A small gearbox drives the brush roller of a cleaning robot. It needs a lid that closes it against dust and holds the outer ends of its shafts.

Datum: the joint face of the case, with heights outward; x from the motor's axis along the line of gears.
- Case rim: radius 17.35 at x = 0, tapering to 11.85 at x = 49.8. Inside it is 15.6 and 10.1.
- Screw bosses for 2.2 mm screws at (2, ±18) and (36, ±14.2).
- Two fixed 2 mm pins at x = 15.6 and 30.6 end at height 0.75. Their gears end at -2.
- The output axle, 4 mm, at x = 49.8 ends at height 1.9. It turns in a bush 8 x 4, from -1.8 to 2.2, which takes 22 N when the roller jams.
- A wall stands at height 6.7.
- One per robot, 60,000 a year.

The lid's real task is to keep three shafts on their centres, so it must not shift on the case. A spigot 1 mm deep follows the inside of the rim with 0.1 mm of play and locates it before the screws go in. The plate itself is 2 mm thick, moulded in flame-retardant PC-ABS because it closes a motor's gearbox.

Two short posts reach in to -1.8 and hold the pins in 2.02 mm seats. They end 0.2 mm from the gears and so limit their end play. The seats are blind, so the pins cannot work out.

The bush is pressed into a 7.91 mm bore in a 12 mm boss. At 22 N its bearing pressure is 22 / (4 x 4) = 1.4 MPa. The bore is closed outside by 1 mm of plastic, which keeps dust from the axle. This makes the boss stand 1.2 mm above the plate, at height 3.2, well clear of the wall.

The part in build123d (millimetres):

```python
"""Roller cover. The joint face of the case, from which the brief counts heights, lies at z = 14.5 here; +z is outward."""

import math
from build123d import *

WALL = 2
DRAFT = 0.6
SIDES = (1, -1)  # left, right
CUT = Mode.SUBTRACT
RIM_BLEND = 1.5
WHEEL_TRAIN = [(0.5, 12, 30, 0.3), (0.5, 12, 38, 0.3), (0.6, 12, 40, 0.3), (0.6, 16, 36, 0)]  # 59.4 to 1
BRUSH_TRAIN = [(0.5, 12, 42, 0.3), (0.5, 12, 42, 0.3), (0.5, 12, 40, 0.3)]  # 40.8 to 1
ROLLER_TRAIN = [(0.6, 12, 40, 0.3), (0.6, 14, 36, 0.2), (0.6, 36, 28, -0.2)]  # 6.67 to 1, with an idler
WHEEL_AXES, BRUSH_AXES, ROLLER_AXES = ([sum(m * (a + b) / 2 for m, a, b, _ in train[:k]) for k in range(len(train) + 1)] for train in (WHEEL_TRAIN, BRUSH_TRAIN, ROLLER_TRAIN))
CASE_H = 14.5
LID_TOP = 16.5
GEAR_HIGH = 12.5
PIN_L = 14
PIN_Z = 1.25
PIN_SEAT = 2.02
BUSH_D, BUSH_L, BUSH_ZS = 8, 4, (-2, 12.7)
ROLLER_CASE_R = (17.5, 12)
ROLLER_EARS = [(x, s * y) for x, y in ((2, 18), (36, 14.2)) for s in SIDES]


def peg(x, y, z0, z1, d, draft=DRAFT):
    """Round, d across at z0, and narrowing toward z1 by the draft."""
    h, plane = abs(z1 - z0), Plane((x, y, z0), x_dir=(1, 0, 0), z_dir=(0, 0, math.copysign(1, z1 - z0)))
    return Solid.make_cone(d / 2, d / 2 - h * math.tan(math.radians(draft)), h, plane) if draft else Solid.make_cylinder(d / 2, h, plane)


def drafted(outline, z0, z1, draft):
    """outline(inset) is the section; it is at size at z0 and narrows toward z1."""
    if not draft:
        return Solid.extrude(Face(outline(0)).moved(Pos(0, 0, z0)), (0, 0, z1 - z0))
    inset = abs(z1 - z0) * math.tan(math.radians(draft))
    return Solid.make_loft([outline(0).moved(Pos(0, 0, z0)), outline(inset).moved(Pos(0, 0, z1))], ruled=True)


def oval(length, r0, r1, z0, z1, draft=DRAFT):
    """Round the circles r0 at the origin and r1 at x = length."""
    sine = (r0 - r1) / length
    cosine = math.sqrt(1 - sine * sine)

    def outline(g):
        a, b = [[(x + (r - g) * sine, s * (r - g) * cosine) for s in SIDES] for x, r in ((0, r0), (length, r1))]
        return Wire([Edge.make_three_point_arc(a[0], (g - r0, 0), a[1]), Edge.make_line(a[1], b[1]), Edge.make_three_point_arc(b[1], (length + r1 - g, 0), b[0]), Edge.make_line(b[0], a[0])])
    return drafted(outline, z0, z1, draft)


def turned(profile, blended=()):
    """A profile of (r, z) revolved about z, with some of its corners blended."""
    with BuildPart() as body:
        with BuildSketch(Plane.YZ) as section:
            Polygon(*profile, align=None)
            for corner in blended:
                fillet(section.vertices().sort_by_distance(corner)[0], RIM_BLEND)
        revolve(axis=Axis.Z)
    return body.part.solid()


def gear_lid(length, r0, r1, ears, posts):
    """The cover of a gear case, with a spigot that centres it; posts: (x, foot) for each pin."""
    with BuildPart() as lid:
        add([oval(length, r0 - 0.15, r1 - 0.15, CASE_H, LID_TOP, 0), *(peg(x, y, CASE_H, LID_TOP, 4.9, 0) for x, y in ears)])
        add(oval(length, r0 - WALL, r1 - WALL, CASE_H, CASE_H - 1, 5))
        add(oval(length, r0 - WALL - 1.1, r1 - WALL - 1.1, CASE_H - 1, CASE_H, 0), mode=CUT)
        add([peg(x, 0, CASE_H + 1, foot, 4.4) for x, foot in posts])
        add([*(peg(x, y, CASE_H, LID_TOP, 2.4, 0) for x, y in ears), *(peg(x, 0, foot, PIN_Z + PIN_L + 0.2, PIN_SEAT, 0) for x, foot in posts)], mode=CUT)
    return lid.part


def bush_seat(x, mouth, floor):
    """The boss for a 4 x 8 x 4 sintered bush, and its bore; the bush is pressed to the floor, and the gear's sleeve keeps it there."""
    out = math.copysign(1, floor - mouth)
    seat = turned([(0, mouth), (BUSH_D / 2 + 0.25, mouth), (BUSH_D / 2 - 0.045, mouth + out * 1.05), (BUSH_D / 2 - 0.045, floor), (0, floor)])
    return peg(x, 0, mouth, floor + out, BUSH_D + 4), seat.moved(Pos(x, 0))


boss, seat = bush_seat(ROLLER_AXES[-1], BUSH_ZS[1], BUSH_ZS[1] + BUSH_L)
with BuildPart() as cover:
    add(gear_lid(ROLLER_AXES[-1], *ROLLER_CASE_R, ROLLER_EARS, [(x, GEAR_HIGH + 0.2) for x in ROLLER_AXES[1:-1]]))
    add(boss)
    add(seat, mode=CUT)

result = cover.part
```
